- Upper half of the housing at the end of a drone's arm. It carries the motor and, with the lower half, grips the arm's tube.
- Datum: where tube and motor axes cross; x outward, z up.
- The tube, 35 across, ends at x −52. It has a 5.3 mm hole in its top at x −72 to set the pod upright.
- The lower half meets this one at z 0. Its M4 threads are at (−89, ±23) and (−45, ±17).
- The motor stands on z 22, with a 34 mm spigot 2.5 deep and four M4 screws from below on a 52 mm circle, at 45° to the tube. Its leads come down at x −30 through a 16 mm hole.
- A potted controller, 54 by 32, lies below, with leads looping over it. The lower half has a drain.
- Before folding, the user sets the blades at 99.5° to the tube and must see where that is.
- Lift 164 N, torque 6 N m. Wet.
- 1,500 a year.

One piece has to be a motor mount, a clamp and a lid. At 1,500 a year I die-cast it in A380 with 2° of draft, and machine the motor's seat.

The parting face stops 0.3 mm short of the tube's centre. With the same in the lower half, the screws squeeze the tube before the faces can meet. The 0.6 mm slot that stays open lets water in; the controller is potted, and the lower half drains. The neck holds 52 mm of tube. Lift tries to lever this half off the tube about the neck's inner end, which puts 164 × 104 / 59 = 290 N on the outer pair of screws.

The ceiling under the motor is 3.5 mm thick; the side walls are 2.2 mm. A cast peg enters the tube's hole, so no loose pin is needed. The lead opening tapers to 16.7 mm at the top, a little wider than the motor's.

Two 3 mm ribs on the outside, opposite each other at 99.5°, show where the blades belong before folding.

The model, in FreeCAD:

```python
"""Pod top."""

import math

import FreeCAD as App
import Part
from FreeCAD import Vector


def sin(degrees):
    return math.sin(math.radians(degrees))


def cos(degrees):
    return math.cos(math.radians(degrees))


def tan(degrees):
    return math.tan(math.radians(degrees))


def circle_of(radius, count, start=0):
    return [(radius * cos(start + k * 360 / count), radius * sin(start + k * 360 / count)) for k in range(count)]


CLEAR = {3: 3.4, 4: 4.5, 5: 5.5, 6: 6.6}
PROP_ANGLE, PROP_PARK = 91.5, 8  # turned so much further, the blades pass each other as the arms fold
TUBE_D = 35
POD_R, POD_TAPER, POD_BACK, POD_WALL, POD_DRAFT = 43, 30, -54, 2.2, 2
POD_TOP = 22
POD_CEILING = 3.5
CLAMP_GAP = 0.3  # each half stands off the tube's centre
NECK_R, NECK_END, SHUT_OFF, TUBE_STOP, THROAT_R = 21, -104, 4, -52, 12
EAR_SCREWS, EAR_R, EAR_H = [(-89, 23), (-89, -23)], 5.5, 10
POD_SCREWS = [(-45, 17), (-45, -17)]
PEG_X = -72
PEG_D = 5
PARK_MARK_D = 3  # a rib on each side, over which the blades are set before folding
PILOT_D = 34
MOTOR_SCREWS = circle_of(26, 4, 45)
FOOT_VENTS, FOOT_VENT_D = circle_of(30, 4), 16
PHASE_HOLE = FOOT_VENTS[2]


def oblong(x, y, z, width, length, radius):
    """A rounded rectangle's wire, centred on x, y."""
    a, b = width / 2 - radius, length / 2 - radius
    arcs = [
        Part.makeCircle(radius, Vector(x + i * a, y + j * b, z), Vector(0, 0, 1), 90 * k, 90 * k + 90)
        for k, (i, j) in enumerate([(1, 1), (-1, 1), (-1, -1), (1, -1)])
    ]
    edges = []
    for arc, following in zip(arcs, arcs[1:] + arcs[:1]):
        edges += [arc, Part.makeLine(arc.valueAt(arc.LastParameter), following.valueAt(following.FirstParameter))]
    return Part.Wire(edges)


def drafted_oblong(x, y, z, width, length, radius, height, draft):
    """A rounded block that stands on z and narrows away from it."""
    inset = abs(height) * tan(draft)
    foot = oblong(x, y, z, width, length, radius)
    end = oblong(x, y, z + height, width - 2 * inset, length - 2 * inset, radius - inset)
    return Part.makeLoft([foot, end], True, True)


def taper(x, y, diameter, height, draft, z=0):
    """A drafted boss or core pin that stands on z and narrows away from it."""
    return Part.makeCone(diameter / 2, diameter / 2 - abs(height) * tan(draft), abs(height),
                         Vector(x, y, z), Vector(0, 0, math.copysign(1, height)))


def above(z):
    """The space over a level, larger than the pod."""
    return Part.makeBox(200, 120, 60, Vector(-130, -60, z))


def pod_plan(inset, back, z):
    radius, corner = POD_R - inset, 6 - inset
    touch = (-radius * sin(POD_TAPER), radius * cos(POD_TAPER))
    # centre of the rounded corner between the flank and the back
    cx = back + corner
    cy = (radius - corner + cx * sin(POD_TAPER)) / cos(POD_TAPER)
    flank = (cx - corner * sin(POD_TAPER), cy + corner * cos(POD_TAPER))
    middle = (cx + corner * cos(135 + POD_TAPER / 2), cy + corner * sin(135 + POD_TAPER / 2))

    def left(point):
        return Vector(point[0], point[1], z)

    def right(point):
        return Vector(point[0], -point[1], z)

    end = (back, cy)
    curves = [
        Part.Arc(right(touch), Vector(radius, 0, z), left(touch)),
        Part.LineSegment(left(touch), left(flank)),
        Part.Arc(left(flank), left(middle), left(end)),
        Part.LineSegment(left(end), right(end)),
        Part.Arc(right(end), right(middle), right(flank)),
        Part.LineSegment(right(flank), right(touch)),
    ]
    return Part.Wire([c.toShape() for c in curves])


def pod_block(inset, back, height, draft, rounding):
    """The drafted plan, with its top edge rounded."""
    shrink = height * tan(draft)
    block = Part.makeLoft([pod_plan(inset, back, 0), pod_plan(inset + shrink, back + shrink, height)], True, True)
    rim = [e for e in block.Edges if all(abs(v.Z - height) < 1e-4 for v in e.Vertexes)]
    return block.makeFillet(rounding, rim)


def along_tube(profile):
    """A solid of revolution about x, from (radius, x) corners."""
    points = [Vector(x, 0, -radius) for radius, x in profile]
    face = Part.Face(Part.makePolygon(points + points[:1]))
    return face.revolve(Vector(0, 0, 0), Vector(1, 0, 0), 360)


def pod_skin(height):
    """Half a pod, solid, on its parting face."""
    skin = pod_block(0, POD_BACK, height, POD_DRAFT, 1.5)
    neck = along_tube([(0, NECK_END - 1), (NECK_R - 2, NECK_END - 1), (NECK_R, NECK_END + 3), (NECK_R, POD_BACK + 12), (0, POD_BACK + 12)])
    beyond = Part.makeBox(10, 80, 80, Vector(-10, -40, -40))
    beyond = beyond.rotated(Vector(0, 0, 0), Vector(0, 1, 0), SHUT_OFF).translated(Vector(NECK_END, 0, 0))
    skin = skin.fuse(neck).removeSplitter().cut(beyond)
    ears = drafted_oblong(EAR_SCREWS[0][0], 0, 0, 2 * EAR_R, 2 * (EAR_SCREWS[0][1] + EAR_R), EAR_R - 0.5, EAR_H, POD_DRAFT)
    return skin.fuse(ears).removeSplitter().common(above(CLAMP_GAP))


def pod_room(height):
    """The controller's room and the tube's seat."""
    room = pod_block(POD_WALL, TUBE_STOP + POD_WALL, height, POD_DRAFT + 0.5, 1)
    for x, y in POD_SCREWS:
        room = room.cut(drafted_oblong(x - 5, y + math.copysign(3, y), height, 20, 16, 5, -height, POD_DRAFT))
    seat = along_tube([(0, NECK_END - 1), (TUBE_D / 2, NECK_END - 1), (TUBE_D / 2, TUBE_STOP), (THROAT_R, TUBE_STOP + 0.6), (THROAT_R, TUBE_STOP + 14), (0, TUBE_STOP + 14)])
    return room.fuse(seat).removeSplitter().common(above(0))


def pod_top_skin():
    marks = [taper(x, y, PARK_MARK_D, POD_TOP - 3, POD_DRAFT, CLAMP_GAP) for x, y in circle_of(POD_R - 0.3, 2, PROP_ANGLE + PROP_PARK)]
    return pod_skin(POD_TOP).multiFuse(marks).removeSplitter()


def pod_top_core():
    core = pod_room(POD_TOP - POD_CEILING)
    core = core.cut(taper(PEG_X, 0, PEG_D, -3.5, 3, TUBE_D / 2 + 1))
    pins = [taper(0, 0, PILOT_D - 0.5, POD_TOP, 3)]
    pins.append(taper(*PHASE_HOLE, FOOT_VENT_D + 3, POD_TOP, 3))
    pins += [taper(x, y, 5.6, POD_TOP, 1.5) for x, y in POD_SCREWS]
    pins += [taper(x, y, 5.2, EAR_H, 2) for x, y in EAR_SCREWS]
    return core.multiFuse(pins).removeSplitter()


top = pod_top_skin().cut(pod_top_core())
top = top.cut(Part.makeCylinder(PILOT_D / 2, 5, Vector(0, 0, POD_TOP - 5)))
for x, y in MOTOR_SCREWS:
    top = top.cut(Part.makeCylinder(CLEAR[4] / 2, 5, Vector(x, y, POD_TOP - 5)))

result = top.removeSplitter()
Part.show(result)
```
